- An adjustable end stop: the user slides it along a guide rod and locks it where a syringe pump's pusher must halt.
- Datum: the rod's axis. The rod is hardened stainless steel, 6.33 across, and oily from the pusher's oil-soaked bushes.
- The pusher's flat face strikes it with up to 245 N. Round the rod that face has a bush hole, 10.3 across at its mouth.
- The deck lies 9.5 below the axis. The drive screw, 6.25 across, runs parallel 22 to the side.
- Parked against the fixed holder, it must let the pusher come within 12 of that holder.
- It is reset now and then with a hex key from above, and gets splashed with salt solution.
- 1,000 pumps a year, one in each.

A plain ring with one set screw does this job. To hold 245 N by friction at the screw's tip and at the bore opposite, with 0.1 on the oily rod, it needs 245 / (2 × 0.1) = 1,225 N of clamping. An M4 screw gives that at about 1 N m on a small key.

The outside is 14 mm. After its 0.4 mm chamfer the end face reaches 13.2 mm, so it bears on solid metal outside the 10.3 mm bush hole, and it clears the deck by 2.5 mm. The wall of 3.8 mm gives the M4 thread its length. At 9 mm long, the parked collar leaves 3 mm in hand on the 12 mm limit.

The bore is 6.4 mm, so the ring slides freely when loosened. Stainless needs no coating that sliding would wear off. Grade 303 turns best, but its sulphur lets salt solution pit it, most of all in the narrow gap round the rod, so the collar must be turned from 316 bar, which cuts more slowly and resists the splashes. The cross hole is drilled and tapped afterwards.

The part in CadQuery (millimetres):

```python
"""Stop collar. The rod's axis is z, with one end face at z = 0; x points up in the pump, towards the set screw's mouth."""

import cadquery as cq

LEAD_IN = 0.4
COLLAR_D, COLLAR_L, COLLAR_BORE = 14, 9, 6.4

collar = (
    cq.Workplane("XY")
    .circle(COLLAR_D / 2)
    .circle(COLLAR_BORE / 2)
    .extrude(COLLAR_L)
    .edges("%CIRCLE")
    .chamfer(LEAD_IN)
)
screw_hole = (
    cq.Workplane("YZ", origin=(0, 0, COLLAR_L / 2))
    .circle(4 / 2)
    .extrude(COLLAR_D / 2)
)

result = collar.cut(screw_hole)
```
